- Moving arm that carries a gripper into a press: 5 kg at its tip, 1 m/s.
- Datum: rear end, centreline, underside z = 0.
- Guide blocks below, 42 x 69 mm, centred at x 26.5 and 96.5, y 3; tops at z = 7, M5 on 32 x 32.
- Tool bearing housing at x = 874: 41 mm spigot, four M4 on a 53 mm circle.
- A toothed belt runs inside from a pulley at x = 54, whose drive bolts on top by M4 on 54 x 62.5, to a 61 mm one at the tool, z 16 to 28.
- Drive clamp on the flank y -36: M4 at x 23, 43, 63, z 11.5.
- Drag chain's bracket on the lid, screwed through it into the slide: two M4 at x 115, y ±31.25.
- Socket for the tool's sensor in the flank y 36: M8 x 0.5 at x 815, z 11.
- Gauge pin for the tool's zero, from below: 5 mm, at x 774, y 0.
- A 5 mm aluminium lid is screwed on top. With it, the slide passes an opening 77 mm wide and 40 mm high.
- Oil mist and scale.
- 300 a year.

Stiffness decides, as the tip overhangs the front block's end by 743 mm. I mill the slide from 6061-T6 flat bar, 72 x 30 mm and 910 mm long over its round nose, and anodise it.

Inside is a channel with 4 mm walls and a 6 mm floor. A 12 mm rib runs between the belt's two strands and takes most of the lid's screws. With the lid this makes a box of about 197,000 mm⁴, which 49 N bends by 0.5 mm. Open, it would be 75,000 mm⁴ and 1.3 mm.

The blocks sit in a saddle cut 7 mm into the underside. Skirts beside it keep the full depth where the bending is greatest. Over the blocks the floor is raised to z = 14, so 7 mm of metal remain under the belt for the countersunk screws. The nose is open in front above z = 17.

CAD program (CadQuery, mm):

```python
"""Slide."""

import cadquery as cq

TOOL_X = 1021
ZERO_PIN = 5  # gauge pin, which finds each axis's zero in reamed holes
EDGE = 0.5  # lead-in on bores, spigots and shaft ends
HEAD_Z = 879
HEAD_FLOOR = 20
FLOOR_Z = HEAD_Z + HEAD_FLOOR
RAIL_Y, BLOCK_XS = 3, (173.5, 243.5)
CLAMP_X = 160
CLAMP_FIXING_Z = 931.5
SLIDE_Z = 920
SLIDE_W = 72
SLIDE_H = 30
NOSE_RIM = 17
NOSE_OPEN = 12
SLIDE_X, SLIDE_FLOOR, SLIDE_WALL, SLIDE_RIB = 147, 6, 4, (84, 783, 12)
SADDLE_L, SADDLE_W, BAY, BAY_YS, BAY_FLOOR, TOOL_ZERO = 139, 44, (4, 190), (-21, 26.5), 14, 100
LID_X = 100
LID_SCREW_XS = range(225, 756, 106)
LID_WALL_XS = (145, 180)
BAR = (30, 56, 20)
TOOL_SOCKET = (815, 11)
WRIST_SPAN = 820
WRIST_SCREWS = (54, 62.5)
TIP_SPIGOT = 41
TIP_SCREW_R = 26.5
SLIDE_L = TOOL_X - SLIDE_X
WRIST_X = TOOL_X - WRIST_SPAN

GUIDE_BLOCK_TOP, GUIDE_PATTERN = 28, (32, 32)  # size 20, low square block
SADDLE_H = FLOOR_Z + GUIDE_BLOCK_TOP - SLIDE_Z
PITCH = {4: 0.7}
CLEARANCE = {4: 4.5, 5: 5.5}
COUNTERSINK = {4: 9.1, 5: 11.3}


def about(size, middle=0):
    return (middle - size / 2, middle + size / 2)


CLAMP_SCREW_XS = (10, 30, 50)
BAY_R, LANE_CORNER, CHANNEL_W = 4.5, 6.5, SLIDE_W - 2 * SLIDE_WALL
BLOCK_SCREWS = [
    (x - SLIDE_X + i * GUIDE_PATTERN[0] / 2, RAIL_Y + j * GUIDE_PATTERN[1] / 2)
    for x in BLOCK_XS for i in (-1, 1) for j in (-1, 1)
]
WRIST_PLATE_SCREWS = [(x, y) for x in about(WRIST_SCREWS[0], WRIST_X - SLIDE_X) for y in about(WRIST_SCREWS[1])]
BAR_SCREWS = [(LID_X + BAR[0] / 2, y) for y in about(WRIST_SCREWS[1])]
LID_SCREWS = [(x, y) for x in LID_WALL_XS for y in about(WRIST_SCREWS[1])] + [(x, 0) for x in LID_SCREW_XS]


def block(xs, ys, zs, r=0):
    """A box between these limits, its upright edges rounded by r."""
    box = (
        cq.Workplane("XY")
        .box(xs[1] - xs[0], ys[1] - ys[0], zs[1] - zs[0], centered=False)
        .translate((xs[0], ys[0], zs[0]))
    )
    return box.edges("|Z").fillet(r) if r else box


def nosed(start, width, z=0):
    """A strip from start to the tool axis, half round about it."""
    return (
        cq.Workplane("XY", origin=(0, 0, z))
        .moveTo(start, -width / 2)
        .lineTo(SLIDE_L, -width / 2)
        .threePointArc((SLIDE_L + width / 2, 0), (SLIDE_L, width / 2))
        .lineTo(start, width / 2)
        .close()
        .extrude(SLIDE_H)
    )


def stepped(body, face, spots, d, depth, pilot, pilot_depth):
    """Blind holes with the pilot drill's deeper end."""
    return (
        body.copyWorkplane(face).pushPoints(spots).hole(d, depth)
        .copyWorkplane(face).pushPoints(spots).hole(pilot, pilot_depth)
    )


def tapped(body, face, spots, m, depth):
    return stepped(body, face, spots, m, depth, round(m - PITCH[m], 1), depth + 2 * PITCH[m])


# rib and screwed lid close it into a box from over the front guide block to the nose
slide = nosed(0, SLIDE_W)

# seat of the guide blocks, between skirts that keep the full depth
slide = slide.cut(block((-LANE_CORNER - 2, SADDLE_L), about(SADDLE_W, RAIL_Y), (0, SADDLE_H), LANE_CORNER))

# bay of the driving pulley
slide = slide.cut(block((BAY[0], SLIDE_RIB[0]), BAY_YS, (BAY_FLOOR, SLIDE_H), BAY_R))

# belt lanes on both sides of the rib
for side, bay_wall in zip((-1, 1), BAY_YS):
    for xs, wall, floor in (
        ((SLIDE_RIB[0] - 15, BAY[1] + 15), bay_wall, BAY_FLOOR),
        ((BAY[1], SLIDE_RIB[1] + 15), side * CHANNEL_W / 2, SLIDE_FLOOR),
    ):
        ys = sorted((side * SLIDE_RIB[2] / 2, wall))
        slide = slide.cut(block(xs, ys, (floor, SLIDE_H), LANE_CORNER))

# nose
slide = slide.cut(nosed(SLIDE_RIB[1], CHANNEL_W, SLIDE_FLOOR))
slide = slide.cut(block((SLIDE_L + NOSE_OPEN, SLIDE_L + SLIDE_W), about(SLIDE_W), (NOSE_RIM, SLIDE_H)))
slide = (
    slide.copyWorkplane(cq.Workplane("XY", origin=(SLIDE_L, 0, SLIDE_FLOOR)))
    .pushPoints([(0, 0)])
    .cskHole(TIP_SPIGOT, TIP_SPIGOT + 2 * EDGE, 90)
)

top = cq.Workplane("XY", origin=(0, 0, SLIDE_H))
front = cq.Workplane("XZ", origin=(0, -SLIDE_W / 2, 0))
under = cq.Workplane(cq.Plane(origin=(SLIDE_L, 0, 0), xDir=(1, 0, 0), normal=(0, 0, -1)))

# blocks
slide = (
    slide.copyWorkplane(cq.Workplane("XY", origin=(0, 0, BAY_FLOOR)))
    .pushPoints(BLOCK_SCREWS)
    .cskHole(CLEARANCE[5], COUNTERSINK[5], 90, BAY_FLOOR - SADDLE_H)
)

# wrist motor plate, lid and chain bracket
slide = tapped(slide, top, WRIST_PLATE_SCREWS, 4, 9)
slide = tapped(slide, top, LID_SCREWS, 4, 9)
slide = tapped(slide, top, BAR_SCREWS, 4, 11)

# tip housing
slide = (
    slide.copyWorkplane(under)
    .polarArray(TIP_SCREW_R, 45, 360, 4)
    .cskHole(CLEARANCE[4], COUNTERSINK[4], 90, SLIDE_FLOOR)
)

# belt clamp
slide = tapped(slide, front, [(CLAMP_X + x - SLIDE_X, CLAMP_FIXING_Z - SLIDE_Z) for x in CLAMP_SCREW_XS], 4, 8.5)

# zero pin
slide = stepped(slide, under, [(-TOOL_ZERO, 0)], ZERO_PIN, 8, ZERO_PIN - 0.1, 9)  # under the rib

# tool socket
slide = (
    slide.copyWorkplane(cq.Workplane("ZX", origin=(TOOL_SOCKET[0], SLIDE_W / 2, TOOL_SOCKET[1])))
    .pushPoints([(0, 0)])
    .hole(8, SLIDE_WALL)
)

result = slide
```
